Each driven wheel of a crawler turns on two 6902 bearings (15 × 28 × 7 mm) outside the body wall. You design what holds them.

Distances run outward from the wall's outer face, along the axle. The wall has a 34 mm recess, 4.2 mm deep, whose floor holds the bearings in from behind. The bearings and their 12 mm spacer start 4 mm inside the face and end at +22. They are pressed on the hub, so their outer rings must slide. Bearing corners clear a radius of 0.3 mm at most. An 18 mm hub collar continues outward and carries a V-ring, which needs a smooth face at +24. From +14 outward the wheel's 51 mm bore surrounds everything.

Four M3 screws on 31 × 26 mm pass through into a gearbox behind the wall; their 5.5 mm heads must be reachable.

The wheel load acts at +39.5: 400 N over a weld, about 950 N in a snatch. Splash-proof. 160 a year.

Seat and spigot must be concentric, so that the wall's recess sets the axle's place. The housing is therefore turned from 6061-T6, with both cut in one chucking, then the flange is milled and the whole anodised.

The spigot is 4 mm long with 0.04 mm of play in the recess, and an O-ring groove. The 28 mm bore is 26 mm deep. It must be H7 after anodising, since a 0.01 mm film narrows it by about 0.01 mm and the outer rings must still slide. At its shoulder an undercut 1.1 mm wide clears the bearing's corner. A 2 mm lip with a 20 mm hole closes the end and gives the V-ring its face.

The barrel is 33 mm outside, so the wall is 2.5 mm. A 950 N snatch puts 950 × 40 / 19 = 2,000 N on the outer bearing, 14.5 mm beyond the flange. That is 29 N m on a section modulus of 1,700 mm³, or 17 MPa. The barrel also leaves 1 mm beside each screw head. The flange is 4 mm thick and 38 × 36 mm, which surrounds the screw heads and covers the wall's recess.

The part in CadQuery (millimetres):

```python
"""Bearing housing. Its spigot centres it in the side wall, whose recess then traps the bearings. Its end is the V-ring's face.
z = 0 is the spigot's inner end, 4 mm inside the wall's outer face, and z runs outward."""

import cadquery as cq

CLEARANCE = {3: 3.4, 4: 4.5}
LEAD_IN = 0.4
SLIP = 0.04  # play of a pilot
RING_SEAT = 0.8
GEARBOX_SCREWS = (31, 26)
BEARING_D = 28
BEARING_W = 7
SHOULDER_D = 25
UNDERCUT_W, UNDERCUT = 1.1, 0.25  # at the shoulder, since a 6902's corners clear R0.3 at most
SPACER_L = 12
SPIGOT_D = 34
SPIGOT_L = 4
SPIGOT_GROOVE_AT, SPIGOT_GROOVE_W = 1.2, 1.4
HOUSING_D, HOUSING_LIP, HOUSING_LIP_D, HOUSING_RELIEF = 33, 2, 20, 0.5
HOUSING_FLANGE, HOUSING_FLANGE_D, HOUSING_FLANGE_T = (38, 36), 48, 4
BEARING_STACK = 2 * BEARING_W + SPACER_L
HOUSING_L = BEARING_STACK + HOUSING_LIP


spigot, root, flange, barrel = (SPIGOT_D - SLIP) / 2, SPIGOT_D / 2 - RING_SEAT, HOUSING_FLANGE_D / 2, HOUSING_D / 2
bore, relief, lip = BEARING_D / 2, SHOULDER_D / 2, HOUSING_LIP_D / 2
groove_end, flange_end = SPIGOT_GROOVE_AT + SPIGOT_GROOVE_W, SPIGOT_L + HOUSING_FLANGE_T
undercut, seat_end = bore + UNDERCUT, BEARING_STACK - UNDERCUT_W
housing = (
    cq.Workplane("XZ")
    .polyline([(bore + LEAD_IN, 0), (spigot - LEAD_IN, 0), (spigot, LEAD_IN), (spigot, SPIGOT_GROOVE_AT), (root, SPIGOT_GROOVE_AT),
               (root, groove_end), (spigot, groove_end), (spigot, SPIGOT_L), (flange, SPIGOT_L), (flange, flange_end), (barrel, flange_end),
               (barrel, HOUSING_L - LEAD_IN), (barrel - LEAD_IN, HOUSING_L), (lip, HOUSING_L), (lip, BEARING_STACK + HOUSING_RELIEF),
               (relief, BEARING_STACK + HOUSING_RELIEF), (relief, BEARING_STACK), (undercut, BEARING_STACK), (undercut, seat_end),
               (bore, seat_end), (bore, LEAD_IN)])
    .close()
    .revolve(360, (0, 0, 0), (0, 1, 0))
    .intersect(cq.Workplane("XY").box(*HOUSING_FLANGE, HOUSING_L, centered=(True, True, False)))
    .copyWorkplane(cq.Workplane("XY", origin=(0, 0, HOUSING_L)))
    .rarray(*GEARBOX_SCREWS, 2, 2)
    .hole(CLEARANCE[3])
)

result = housing
```
